- What it does: stops a robot's wrist motor when power fails. A pin drops into its path, and the ring then slips on the shaft until the joint stands.
- Datum: motor axis.
- Shaft: 20 mm. The ring turns freely on it when slipping.
- Friction washers: 20 to 27 mm across, one on each side, pressed by 100 N; friction 0.25. The space between them is 1.5 mm.
- Pin: 4 mm, hardened, at 24.5 mm radius, parallel to the axis.
- Bore round the ring: 60 mm.
- Reducer: 101 to 1. The joint may turn at most 1° before the pin catches.
- Speed at the catch: up to 3,030 rpm.
- Dry, 0 to 50 °C outside.
- 9,000 a year.

Slip torque is 2 × 0.25 × 100 N × 11.75 mm = 0.59 N m, only 24 N at the pin. The blow at 3,030 rpm is what counts. I estimate about 880 MPa in the spokes, still to be tested, so the ring is hardened 42CrMo4.

Four spokes let the motor turn 90° at most before one meets the pin, which is 0.9° at the joint. They reach 26.5 mm radius, the pin's outer edge, and clear the bore by 3.5 mm.

Each spoke tapers to 2.5 mm at its tip and has a 6 mm root radius, so that it springs along its length and does not peak at the root. Tip corners are rounded by 1 mm.

The hub matches the 27 mm washers, and a 20.2 mm hole runs free on the shaft. A flat outline, 1.5 mm thick, is blanked in one stroke at this volume.

The part in FreeCAD (millimetres):

```python
"""Small brake ring."""

import FreeCAD as App
import Part
from FreeCAD import Vector
from math import hypot

SPOKES = 4
SPOKE_TIP = 2.5
SPOKE_CORNER = 1
brake_seat = 20
washer = 27
star = 1.5
star_tip = 26.5
spoke = 5.5
spoke_root = 6


def upright_edges(shape, r_min, r_max):
    return [e for e in shape.Edges
            if abs(e.CenterOfMass.z - star / 2) < 1e-4
            and r_min < hypot(e.CenterOfMass.x, e.CenterOfMass.y) < r_max]


root = SPOKE_TIP + (spoke - SPOKE_TIP) * (2 * star_tip - brake_seat) / (2 * star_tip - washer)
points = [
    Vector(brake_seat / 2, -root / 2, 0),
    Vector(star_tip, -SPOKE_TIP / 2, 0),
    Vector(star_tip, SPOKE_TIP / 2, 0),
    Vector(brake_seat / 2, root / 2, 0),
]
arm = Part.Face(Part.makePolygon(points + points[:1])).extrude(Vector(0, 0, star))
arms = [arm.rotated(Vector(0, 0, 0), Vector(0, 0, 1), i * 360 / SPOKES) for i in range(SPOKES)]

ring = Part.makeCylinder(washer / 2, star).multiFuse(arms).removeSplitter()
ring = ring.makeFillet(spoke_root, upright_edges(ring, washer / 2 - 0.5, washer / 2 + 0.5))
ring = ring.makeFillet(SPOKE_CORNER, upright_edges(ring, star_tip - 0.5, star_tip + 0.5))
ring = ring.cut(Part.makeCylinder(brake_seat / 2 + 0.1, star))

result = ring
Part.show(result)
```
